Inside an air cylinder two pistons push; outside, a table moves. Design the link between them. Heights are from the bore's axis, lengths from the middle.

- Slot: 3.4 mm wide, from 7.15 to 9.5 mm up; the barrel's top is at 9.7 mm.
- Bore: an oval 25.5 mm wide and 14 mm high.
- Table: seats at 13.3 mm, thrust walls at ±18.05 mm, M3 screws at ±16 across, ±14 along.
- Pistons: backs at ±29 mm, pushing evenly about the axis. Each has a tail 4.5 x 6 x 7 mm on a 2.5 mm pin at ±25.5, 0.9 mm below the axis.
- Guide shoes: flat backs at ±6.5 mm across.
- A 7 mm steel band passes beneath the slot, top at 3.1 mm in the middle and 4.3 mm at ±18. A 9 mm band passes above, underside at 13.7 and 12.4 mm.
- Band wedges, 2 mm thick, plug into both ends of the part in the slot, 8.2 mm up.
- Load: 252 N, stopped 20.5 mm off centre, which is a twist of 5.2 N·m; as the table lands, a mean of 9.9 N·m and a higher peak, when its absorber takes 2.9 J over 6 mm.
- 3,000 a year.

Arms above, a thin neck, an arch and two forks fill only a small part of the block that they would be milled from, so the yoke is investment cast in stainless 304. Only the working faces are milled, from 0.5 mm of stock: arm tops and thrust faces, fork ends and gaps, and the shoe pads.

The neck is 2.6 mm thick, 0.4 mm clear of the slot on each side. Below it an arch 7.8 mm wide lets the 7 mm band through. Above, the spine is cut down to 12.1 mm, so the upper band clears it by about 0.3 mm at the neck's ends.

Each fork has a 5 mm gap for the piston's tail and an end face 6 mm high, centred on the axis, so the push doesn't tip the piston. Keyholes in the neck's ends take the wedges.

The off-centre stop bends the arms. I estimate about 84 MPa with the table held at its stop and, in proportion to the twist, 160 MPa at the absorber's mean force as it lands, against a yield of 205. So the arms yield if the force peaks at over 1.28 times its mean, which a hydraulic absorber may well do. This is still to be tested; if it does, the yoke must be cast in a stronger austenitic steel, such as CF10SMnN with a yield of 290.

The part in CadQuery (millimetres):

```python
"""Yoke. Heights count from the barrel's underside, 14.5 mm below the bore's axis."""

from math import radians, tan
import cadquery as cq

SIDES = (-1, 1)
BORE_Z = 14.5
TABLE_L = 80
TABLE_W = 51
TABLE_H = 32
YOKE_X = 16
YOKE_Y = 14
YOKE_TOP, PLATE_Z, SPINE_TOP, SPINE_W, SPINE_R, CAST_STOCK, CAST_R = 27.8, 24.6, 26.6, 9, 1, 0.5, 0.6
ARM_L, ARM_W, ARM_R = 41, 12, 4
NECK_W, NECK_Y, ARCH_W, ARCH_GAP, ARCH_TOP, ARCH_Z, KEEL_Z, FLOOR_Z = 2.6, 18, 12.4, 7.8, 20.8, 19.1, 8.2, 10
NOTCH_Z, NOTCH_R, FORK_Y, FORK_W, FORK_GAP, FORK_H, KEEL_BACK, PAD_Y, PAD_Z = 16.3, 1.5, 20, 13, 5, 6, 2, 22, 11.7
KEY_Y = 17.1
KEY_Z = 22.7
KEY_D = 2.5
PISTON_FACE = 54
PISTON_L = 25
YOKE_END = PISTON_FACE - PISTON_L
TANG_L = 7
PIN_Y = 25.5
PIN_Z = 13.6
PIN_D = 2.5
DOWN = (0, 0, -1)
LEFT = (-1, 0, 0)
YOKE_HOLES = {
    "table screws": ([(s * YOKE_X, t * YOKE_Y, YOKE_TOP) for s in SIDES for t in SIDES], DOWN, 2.5, 5.5, 3, 4.5),
    "pin holes": ([(FORK_W / 2, s * PIN_Y, PIN_Z) for s in SIDES], LEFT, PIN_D, FORK_W + 0.5),
}


def holes(at, along, d, depth=0, tap=0, thread=0, sink=0, point=118):
    r, major = d / 2, (tap or d) / 2
    wall = [(sink / 2, 0), (major, sink / 2 - major)] if sink else [(major, 0)]
    depth = max(depth, thread + 0.1)
    wall += [(major, thread), (r, thread)] if tap else []
    profile = [(0, 0), *wall, (r, depth), (0, depth + r / tan(radians(point / 2)))]
    hole = cq.Workplane("XZ").polyline(profile).close().revolve().val()
    return [hole.moved(cq.Plane(origin=p, normal=along).location) for p in at]


def drilled(table):
    """What the drills, taps and countersinks of a hole table take away."""
    return cq.Workplane().newObject([solid for h in table.values() for solid in holes(*h)])


def across(y):
    """The plane of a cross-section; it faces the front."""
    return cq.Workplane("XZ", origin=(0, y, 0))


def both_sides(half):
    return half + [(-x, z) for x, z in reversed(half)]


def yoke_blank():
    """As cast: arms for the table, a neck through the slot, an arch over the seal band, and at each end a fork under it."""
    end = YOKE_END + CAST_STOCK
    section = both_sides([(ARCH_W / 2, KEEL_Z), (ARCH_W / 2, ARCH_TOP), (NECK_W / 2, ARCH_TOP), (NECK_W / 2, PLATE_Z),
                          (SPINE_W / 2, PLATE_Z), (SPINE_W / 2, SPINE_TOP)])
    yoke = (
        across(end).polyline(section).close().extrude(2 * end)
        .edges("|Y").filter(lambda e: abs(abs(e.Center().x) - SPINE_W / 2) > 0.01).fillet(CAST_R)
    )
    pads = (  # pads for the guide shoes
        cq.Workplane()
        .pushPoints([(0, s * (PAD_Y + end) / 2, (PAD_Z + ARCH_Z) / 2) for s in SIDES])
        .box(FORK_W + 2 * CAST_STOCK, end - PAD_Y, ARCH_Z - PAD_Z)
    )
    # the ends meet the pistons evenly about the bore's axis
    side = both_sides([(YOKE_END - KEEL_BACK, KEEL_Z), (YOKE_END, BORE_Z - FORK_H / 2), *[(end, BORE_Z + s * FORK_H / 2) for s in SIDES],
                       (NECK_Y, NOTCH_Z), (NECK_Y, YOKE_TOP)])
    outline = (
        cq.Workplane("YZ", origin=(-FORK_W, 0, 0)).polyline(side).close().extrude(2 * FORK_W)
        .edges("|X").filter(lambda e: abs(e.Center().z - NOTCH_Z) < 0.01).fillet(NOTCH_R)
    )
    arms = (
        cq.Workplane(origin=(0, 0, PLATE_Z))
        .rarray(1, 2 * (NECK_Y + CAST_STOCK) - ARM_W, 1, 2).rect(ARM_L, ARM_W)
        .extrude(YOKE_TOP + CAST_STOCK - PLATE_Z)
        .edges("|Z").fillet(ARM_R)
    )
    band_room = (  # room for the dust band
        across(end).center(0, SPINE_TOP + TABLE_H / 2).rect(SPINE_W + 2 * SPINE_R, TABLE_H).extrude(2 * end)
        .edges("|Y").fillet(SPINE_R)
    )
    keyholes = (  # keyholes for the separators
        cq.Workplane("YZ", origin=(-NECK_W, 0, 0))
        .pushPoints([(s * KEY_Y, KEY_Z) for s in SIDES]).circle(KEY_D / 2).extrude(2 * NECK_W)
    )
    return (
        yoke.union(pads).intersect(outline).union(arms)
        .cut(band_room).cut(keyholes).cut(arch_room()).cut(fork_gaps(CAST_STOCK, FLOOR_Z))
    )


def arch_room():
    return across(FORK_Y).rect(ARCH_GAP, 2 * ARCH_Z).extrude(2 * FORK_Y).edges("|Y").fillet(CAST_R)


def fork_gaps(stock, floor):
    return (
        cq.Workplane(origin=(0, 0, floor))
        .pushPoints([(0, s * (FORK_Y + TANG_L)) for s in SIDES])
        .box(FORK_GAP - 2 * stock, 2 * TANG_L, PLATE_Z - floor, centered=(True, True, False))
    )


# the arms' tops and the forks' ends and pads are milled
milled = (
    cq.Workplane().rect(TABLE_W, 2 * FORK_Y).extrude(YOKE_TOP)
    .union(cq.Workplane().rect(FORK_W, 2 * YOKE_END).extrude(YOKE_TOP))
)
# and the arms' thrust faces
thrust = (
    cq.Workplane(origin=(0, 0, PLATE_Z))
    .pushPoints([(0, s * (NECK_Y + TABLE_L / 2)) for s in SIDES])
    .box(TABLE_W, TABLE_L, TABLE_H, centered=(True, True, False))
)

result = (
    yoke_blank().intersect(milled).cut(thrust)
    .cut(fork_gaps(0, FLOOR_Z + 0.2)).cut(drilled(YOKE_HOLES))
)
```
